Pivot for the reach and tilt linkages of a driverless forklift.

- One end is held in a 25 mm steel plate with a 40 mm bore, and must not turn there.
- Beyond a 5 mm gap, an arm 25 mm thick swings on the other end. The arm has a greased bronze bush with a 40 mm bore, whose flange, 4.5 mm thick, stands in the gap.
- The arm must be kept from sliding off, yet come off for service with hand tools.
- Worst load: 36 kN across the pin, in the middle of the arm's bush, with the rated load reached out and shifted to one side.
- The arm swings through up to 47°, many times a shift, in warehouse dust.
- 240 a year.

The pin is a cantilever. The load acts 5 + 12.5 = 17.5 mm from the plate, so bending is 36,000 × 17.5 = 630 N m. At 40 mm diameter that gives 100 MPa, and the bush sees 36,000 / (40 × 25) = 36 MPa.

42CrMo4 is turned, induction-hardened and ground. The hard surface resists dust in the bush, and the core stays tough.

Two diameters do two jobs. Next to the head's undercut, 22 mm are ground to 40.04 mm and pressed into the plate, so the pin can't turn; a 1 mm taper leads them in. The rest is 39.88 mm and runs in the bush with 0.12 mm of play. A head of 50 mm, 5 mm thick, ends the pressing stroke against the plate. A grinding wheel can't reach into a sharp corner under the head: a wheel with a 0.5 mm radius would leave the head up to 0.5 mm off the plate's sharp-edged bore, and take as much from the arm's end play. So an undercut, 2 mm wide and 0.3 mm deep, is turned there before grinding. Its own corner has a radius of only 0.2 mm, which stays inside the bore, and the head sits flat.

At the free end, a groove for a standard 40 mm circlip keeps the arm on with 0.9 mm of end play: 0.5 mm at the bush's flange, 0.3 mm at the circlip and 0.1 mm in its groove. Circlip pliers release it.

The part in CadQuery (millimetres):

```python
"""Short pin."""

import cadquery as cq

HEAVY = 25
PIN = 40
THRUST = 5
PLAY = 0.12
END_PLAY = 0.3
UNDERCUT = (2, 0.3, 0.2)  # under the head, where the grinding wheel runs out: width, depth, corner radius
CIRCLIPS = {40: (37.5, 1.75), 25: (23.9, 1.2), 20: (19, 1.2)}  # DIN 471: groove diameter, ring thickness

size = PIN
grip = 2 * HEAVY + THRUST
seat = HEAVY
width, deep, corner = UNDERCUT
neck = size + 0.04 - 2 * deep
floor, ring = CIRCLIPS[size]
d = size - PLAY
at = grip + END_PLAY

result = (
    cq.Workplane("XZ")
    .moveTo(0, -5)
    .lineTo((size + 8) / 2, -5)
    .lineTo((size + 10) / 2, -4)
    .lineTo((size + 10) / 2, 0)
    .lineTo(neck / 2 + corner, 0)
    .tangentArcPoint((neck / 2, corner), relative=False)
    .lineTo(neck / 2, width)
    .lineTo((size + 0.04) / 2, width)
    .lineTo((size + 0.04) / 2, seat - 1)
    .lineTo(d / 2, seat)
    # the shaft's end from its circlip groove on
    .lineTo(d / 2, at)
    .lineTo(floor / 2, at)
    .lineTo(floor / 2, at + ring + 0.1)
    .lineTo(d / 2, at + ring + 0.1)
    .lineTo(d / 2, at + 5)
    .lineTo((d - 2) / 2, at + 6)
    .lineTo(0, at + 6)
    .close()
    .revolve(360, (0, 0, 0), (0, 1, 0))
)
```
